Food and drinks ride in a delivery robot's compartments, and this loose tray on the compartment's floor should hold a spilt 300 ml drink. Staff lift it out to wash it. From the tray's middle, a divider's rail stands 89 mm to one side. Rubber stops, 10 mm across and 5 mm high, are centred 92.5 mm to the other side and 117.5 mm to front and rear; they keep the tray from sliding. A door's arm swings 11 mm above the floor, from 120 mm behind the middle. Goods of up to 10 kg may stand in it. The robot takes four, so 1,200 a year.

Capacity and the door's arm set the shape. The tray is 176 x 226 mm at the rim and 14 mm high. Inside that is about 170 x 220 x 12 mm, or 440 ml, enough for the drink on a level floor. On a 7 degree slope only about 100 ml stays in. The rear rim ends 113 mm from the middle, 7 mm short of the arm.

It is vacuum-formed from 2 mm ABS, which is washable and cheap to tool for 1,200 a year. The floor lies flat on the deck, so 10 kg only presses on the sheet and doesn't bend it.

The walls lean out by 8 degrees, so the tray leaves its mould and stacks for washing. The lean also leaves about 1 mm to the stops at floor level, while the rim reaches just over them. Edges have a 7 mm outer radius, which wipes clean.

CAD program (CadQuery, mm):

```python
"""Spill tray."""

import math
import cadquery as cq

spill_size = (176, 226, 14)
spill_t = 2


def spill_body(inset):
    """The body below the rim, with its edges rounded, and its skin moved in by inset."""
    x, y, h = spill_size
    side = 2 * inset / math.cos(math.radians(8))
    return (
        cq.Workplane("YX", origin=(0, 0, h))
        .rect(y - side, x - side)
        .extrude(h - inset, taper=8)
        .edges("not >Z")
        .fillet(7 - inset)
    )


def make_spill_tray():
    outer, inner = spill_body(0), spill_body(spill_t)
    return outer.cut(inner)


result = make_spill_tray()
```
